Where the tube of a robot's upper arm is screwed to the arm housing, twelve M4 countersunk heads lie in a groove round the seam. Please design the cover for them. The groove is 14 mm wide and its floor is Ø131; the parts on both sides are Ø136. The heads lie 0.3 mm under the floor.

Nothing turns here: both sides move together. The cover must keep coolant mist and dust off the screws and the seam, and leave no edge that catches a sleeve. A fitter must be able to take it off without tools to reach the screws, and put it back. The room is at 5 to 40 °C. We need 1,000 a year.

A closed rubber ring needs no fastener and can be rolled aside by hand, so I mould a plain band in nitrile rubber (NBR). EPDM stands up better to water and ageing, but it does not withstand mineral oil, which most coolants carry: a swelling of 3.3% by volume makes the ring 1.1% longer, and that is all the stretch it has. An EPDM band would come loose. NBR withstands mineral oil, but ozone cracks it when it is stretched, so the mix has an ozone protectant. How far the coolant swells this rubber is to be tested: it must stay well under the same 3.3%.

It is 14 mm wide, to fill the groove. The bore is moulded at 129.6 mm. On the Ø131 floor that is a stretch of 1.4 / 129.6, about 1.1%, which holds the band down over the screw heads. The section is 2.5 mm thick, the depth of the groove. As moulded the outside is 134.6 mm, and the stretch brings it up flush with the Ø136 parts. Both edges are square and meet the sides of the groove. With no turning gap to seal, it has no lip.

CAD program (CadQuery, mm):

```python
"""Upper root band, moulded in nitrile rubber (NBR) with an ozone protectant, for the oil in coolant mist."""

import cadquery as cq

BAND_STRETCH, BAND_SLACK = 0.01, 0.8  # a rubber band is moulded and drawn so much small, to 0.8 on its radius, and lies flush once it is on
UPPER_ROOT = (136, 14, 131)  # the link's outside at the seam, the neck's length and its outside


def make_seam_band(neck):
    """Rubber band, stretched over the neck's screws. It is plain and fills the groove."""
    d, length, outside = neck
    slack = min(round(BAND_STRETCH * outside / 2, 1), BAND_SLACK)
    bore, r = outside / 2 - slack, d / 2 - slack
    return cq.Workplane("XY").circle(r).circle(bore).extrude(length)


result = make_seam_band(UPPER_ROOT)
```
